Each of the two filters on a dust collector has a cloth neck that is clamped onto a steel outlet. This part is that outlet's last piece; it turns the air straight ahead again after a slanting duct.

Datum: the point where the two centre lines cross.
- Duct: steel tube, 228.6 mm outside, 1.2 mm wall, arriving at 45° to the spout.
- Filter neck: made for a 9 inch (229 mm) round seat. It covers the last 68 mm of the spout, and a 25 mm band clamps it there.
- The neck pulls with some 50 N when the filter fills.
- Fine dust in the air, slightly above room pressure; no leaks.
- The free end may reach 200 mm from the datum.
- Quantity: 400 a year.

Keeping the duct's own diameter and wall, 228.6 x 1.2 mm, lets both pieces share one mitre and suits the 9 inch neck. Each tube is cut at half the 45° bend, 22.5°, so the two cut faces match.

The short side of the mitre sets the length. The cut takes 114.3 × tan 22.5° = 47 mm off it. At 135 mm along the centre line, 88 mm remains on the short side: 68 mm for the neck and about 20 mm to keep it off the weld. The free end stays well within the 200 mm allowed.

The spout is steel sheet, laser cut in the flat with its mitre, rolled, seam welded and welded to the duct, then powder coated. The end is left plain, without a bead. With a pull of only 50 N, the clamped band can hold the neck by friction.

The model, in CadQuery:

```python
"""Air spout. The origin is the middle of its free end, and z points back toward the duct: the brief's datum lies at z = SPOUT_L."""

from math import radians, tan
import cadquery as cq

DUCT_T = 1.2
FIT = 0.05
BRANCH_D = 228.6
FORK = 45
SPOUT_L = 135


def skin(body, wall):
    """The curved face of a body as sheet with square edges: inside it, or outside if wall is negative."""
    return cq.Workplane(obj=body.faces("%CYLINDER").val().thicken(-wall))


def mitre(z, angle, d):
    """The waste above the plane that ends a duct at z, long on the +x side, set back so that its square edge clears the next duct."""
    slope = tan(radians(angle))
    middle = z - slope * (DUCT_T + FIT) / 2
    rise = slope * (1 - DUCT_T / d) * d
    return (
        cq.Workplane("XZ")
        .polyline([(-d, middle - rise), (d, middle + rise), (d, 2 * d), (-d, 2 * d)])
        .close()
        .extrude(d, both=True)
    )


spout = (
    cq.Workplane("XY")
    .circle(BRANCH_D / 2)
    .extrude(BRANCH_D)
    .cut(mitre(SPOUT_L, FORK / 2, BRANCH_D))
)

result = skin(spout, DUCT_T)
```
